One end of a balance spring hooks onto this post, which stands square on a 4 mm thick link. The link has a 3.4 mm hole for it and can be reached from behind. The spring is 12.5 mm in outside diameter with hooks of 1 mm wire. It pulls sideways with up to 24 N, and its centreline must run 14 mm above the link's face. As the wearer's arm moves, the hook swings round the post and must neither slide along it nor jump off. Five a year are wanted, for dry indoor use.

A round post lets the hook swing freely, and at this number it is simply turned from 6 mm of 6061-T6 and cut off at 17.5 mm. A groove 2 mm wide, centred 14 mm above the base, sets the spring's line and gives the 1 mm wire room to tilt. It is cut down to a 3 mm neck, so a 1.5 mm shoulder on each side keeps the hook in. The tip beyond is chamfered.

The base is tapped M3, 8.5 mm deep. An M3 × 10 screw from behind reaches 6 mm past the link, so it can't bottom, and solid metal remains below the groove.

The load is small. At the base 24 N × 14 mm = 336 N mm, and the tapped section has a modulus of about 20 mm³, which gives 17 MPa. Steel would add weight for nothing.

CAD program (FreeCAD, mm):

```python
"""Short spring post."""

import FreeCAD as App
import Part
from FreeCAD import Vector

BACK = 128  # from the wearer's shoulder centre to the link's face, where the post stands
LEAD = 0.4  # chamfers
M3_DEEP = 8.5
SPRING_Y = BACK + 14
POST_D, POST_NECK, POST_GROOVE, POST_TIP = 6, 3, 2, 3.5  # the tip, from the middle of the groove
SHORT_POST_L = SPRING_Y + POST_TIP - BACK
length = SHORT_POST_L

post = Part.makeCylinder(POST_D / 2, length)
post = post.makeChamfer(LEAD, [e for e in post.Edges if e.CenterOfMass.z > length - 0.01])

groove_base = Vector(0, 0, length - POST_TIP - POST_GROOVE / 2)
groove = Part.makeCylinder(POST_D, POST_GROOVE, groove_base)
groove = groove.cut(Part.makeCylinder(POST_NECK / 2, POST_GROOVE, groove_base))
post = post.cut(groove)  # for the hook
post = post.cut(Part.makeCylinder(3 / 2, M3_DEEP))  # M3

result = post
Part.show(result)
```
